A robot's bumper band slides 8 mm forwards and back. This part ties the band's front left corner to its guide, its centring spring and its switch. Datum: floor under the robot's centre, x to the left, y to the rear, z up.

- The band's inner face passes near (101, -198), (140, -175) and (170, -145), and leans slightly. Bond to it.
- A flat rim lies above at z = 132. Bond to it too.
- A guide bush stands on your part at (152, -130), held by an M4 screw from above.
- The spring, 8 mm across, lies along y at x = 107.5, z = 126. Its front end rests at y = -148 and pushes with up to 18 N.
- The switch plunger meets a flat face at (133, -144, 126).

A fixed block fills x = 86 to 140 behind y = -126, and a sonar fills the space up to z = 114. 300 a year.

One side of this part must follow a curved, leaning wall, while the other needs three exact places. Printing in PA12 gives both without a tool, which suits 300 pieces.

A pad 2.5 mm thick follows the band and spreads the bond. A 6 mm bar crosses behind it, with its rear face at y = -144 for the plunger. The spring sits in a pocket 8.6 mm wide and 4 mm deep, which puts its end at y = -148. Only 2 mm remain behind the pocket, so a 3 mm rib stands directly behind it and takes the 18 N straight to the band.

The boss for the bush is 12 mm wide, from x = 146 to 158. It therefore passes 6 mm beside the fixed block when the band moves back. Its 5 mm hole takes a melted-in M4 insert.

The part is 16 mm high, from z = 116 to 132. This clears the sonar and gives a flat top for the rim.

The part in FreeCAD (millimetres):

```python
"""Left hanger."""

import math
import FreeCAD as App
import Part
from FreeCAD import Vector

UP = Vector(0, 0, 1)
AFT = Vector(0, 1, 0)
WALL = 3
BOND = 0.1
LINING = WALL + BOND  # inset of a bonded face
SEAM_Y = 30  # y of the band's widest line, from which its depths are measured
FULL_FRONT = 2.4
FULL_BACK = 2.1
SLOT_LOW = 135
LIP_T = 3
LIP_Z = SLOT_LOW - LIP_T
BAND = ((220, 249, 189, 0), 81, LIP_Z - BOND, 0.045)  # (half width, depth before SEAM_Y, depth behind it, lean), underside, top, taper
FLOOR_Z = SLOT_LOW + 1
HANGER_H = 16
HANGER_Y = -144
HANGER_AT = (152, -130)
BLOCK_X = (86, 140)
BLOCK_Y = (-126, -108)
BUMP_SPRING_X = 107.5
SPRING_SEAT = 4
BLOCK = (BLOCK_Y[1] - BLOCK_Y[0], BLOCK_X[1] - BLOCK_X[0], 20)
SPRING_HOLE = 8.6
BUMP_Z, HANGER_TOP = FLOOR_Z - BLOCK[2] / 2, LIP_Z


def flank(sizes, y):
    """Half width of a section at y."""
    half, front, back, lean = sizes
    depth, full = (back, FULL_BACK) if y > SEAM_Y else (front, FULL_FRONT)
    t = min(abs(y - SEAM_Y) / depth, 1)
    return (half - lean * depth * t * (1 - t) ** 2) * (1 - t ** full) ** (1 / full)


def rim_points(sizes, z, count=48):
    """Points round a section, anticlockwise from the middle of the back."""
    points = []
    for k in range(count):
        s, c = math.sin(2 * math.pi * k / count), math.cos(2 * math.pi * k / count)
        depth, full = (sizes[2], FULL_BACK) if c > 0 else (sizes[1], FULL_FRONT)
        y = SEAM_Y + depth * c * (abs(s) ** full + abs(c) ** full) ** (-1 / full)
        points.append(Vector(-math.copysign(flank(sizes, y), s) if k % (count // 2) else 0, y, z))
    return points


def closed(points):
    curve = Part.BSplineCurve()
    curve.interpolate(Points=points, PeriodicFlag=True, Parameters=[float(i) for i in range(len(points) + 1)])
    return Part.Wire([curve.toShape()])


def oval(sizes, z, inset=0):
    row = rim_points(sizes, z)
    points = []
    for i, p in enumerate(row):
        outward = (row[(i + 1) % len(row)] - row[i - 1]).cross(UP)
        outward.normalize()
        points.append(p - outward * inset)
    return closed(points)


def tub(sizes, low, high, taper, inset=0, past=0):
    """A drafted ring of the base as one solid, moved in by inset; past lengthens it."""
    bottom = oval(sizes, low - past, inset + taper * (high - low + past))
    top = oval(sizes, high + past, inset - taper * past)
    return Part.makeLoft([bottom, top], True, True)


def bar(xs, ys):
    """A box between limits, as high as the hanger."""
    return Part.makeBox(xs[1] - xs[0], ys[1] - ys[0], HANGER_H, Vector(xs[0], ys[0], HANGER_TOP - HANGER_H))


def hanger():
    """The left hanger in front: a pad on the band, a bar for spring and plunger, and a boss for the bush."""
    x, y = HANGER_AT
    pad = bar((101, 180), (-200, y + 6)).cut(tub(*BAND, LINING + 2.5, past=1))
    part = pad.multiFuse([
        bar((101, 180), (HANGER_Y - 6, HANGER_Y)),
        bar((106, 109), (-200, HANGER_Y)),
        bar((x - 6, x + 6), (HANGER_Y, y + 6)),
    ]).removeSplitter()
    part = part.common(tub(*BAND, LINING, past=1))
    bush_hole = Part.makeCylinder(5 / 2, HANGER_H + 2, Vector(x, y, HANGER_TOP - HANGER_H - 1))
    spring_hole = Part.makeCylinder(SPRING_HOLE / 2, 2 * SPRING_SEAT, Vector(BUMP_SPRING_X, HANGER_Y - SPRING_SEAT, BUMP_Z), AFT)
    return part.cut(bush_hole).cut(spring_hole).removeSplitter()


result = hanger()
Part.show(result)
```
